A linear stage hangs under each of a gantry's two cross beams. This part gives the stage a flat seat under the beam's tube.

Datum: the middle of the seat.
- Above: a steel tube 100 mm wide and 2,088 long, centred.
- Below: the stage's aluminium base, 190 wide and 1,976 long. It has M6 threads in eight pairs at 240 pitch, 72 to each side, and is screwed on from above.
- On top, a cable chain's bracket has its screws (M5) at x = 7 and -21, y = 78. Only one beam uses it, but both beams should be alike.

The stage carries a 72 kg bridge and takes 1.4 kN lengthwise at its stops. Its rails copy any error in the seat. 30 a year.

The seat has to be flat over two metres, and a welded tube isn't. I weld on a flat S355 bar, 210 x 25 and as long as the tube, stress relieve the beam, and only then mill the lower face, until the pad is the 20 thick that is drawn. The pad is thick enough to be cut true and still hold threads.

At 210 it is 10 wider than the stage on each side. The screw rows lie 22 outside the tube's walls, so the M6 heads and a key have room beside it. Sixteen clearance holes of 6.6 pass the screws.

If one pair carried the whole bridge, each screw would pull 353 N at 22 mm, or 7.8 N m on the lip, which 20 mm of steel hardly notices.

The two M5 threads are blind, 10 deep from the top, so they don't break into the seat. Both pads have them.

CAD program (CadQuery, mm):

```python
"""Beam pad."""

import cadquery as cq

PITCH = {2: 0.4, 2.5: 0.45, 3: 0.5, 4: 0.7, 5: 0.8, 6: 1, 8: 1.25, 12: 1.75, 20: 2.5}  # ISO metric coarse
CLEARANCE = {2.5: 2.9, 3: 3.4, 4: 4.5, 5: 5.5, 6: 6.6, 8: 9}

WIDTH = 2300
TUBE = 100
SPAN = WIDTH - 2 * TUBE
BEAM_Y = (540, 1320)
BEAM_LENGTH = SPAN - 12
PAD_WIDE = 210
PAD_THICK = 20
STAGE_BOLT_Y = 72
CHAIN_HIGH = 30
CHAIN_TAB_HOLES = (8, 36)
LINK_BASE = 7
X_CHAIN = dict(at=(405, 825, 2010), radius=125, fixed=390)
CHAIN_BRACKET_HOLES = (40, 60)


def tap(body, points, size, depth):
    """Blind threads, drilled three pitches deeper."""
    return (
        body.pushPoints(points)
        .hole(size, depth)
        .pushPoints(points)
        .hole(round(size - PITCH[size], 1), depth + 3 * PITCH[size])
    )


# The chain's x and y run against those of the machine
CHAIN_FACE = X_CHAIN["radius"] + CHAIN_HIGH / 2 + LINK_BASE
X_FIXED = [
    (X_CHAIN["at"][0] - X_CHAIN["fixed"] - x, X_CHAIN["at"][1] - CHAIN_FACE)
    for x in CHAIN_TAB_HOLES
]
PAD_BRACKET_BOLTS = [(x, y - CHAIN_BRACKET_HOLES[1]) for x, y in X_FIXED]

pad = (
    cq.Workplane("XY")
    .box(BEAM_LENGTH, PAD_WIDE, PAD_THICK, centered=(True, True, False))
    .faces(">Z")
    .workplane(origin=(0, 0, PAD_THICK))
    .rarray(240, 2 * STAGE_BOLT_Y, 8, 2)
    .hole(CLEARANCE[6])
)
pad = tap(pad, [(x, y - BEAM_Y[0]) for x, y in PAD_BRACKET_BOLTS], 5, 10)

result = pad
```
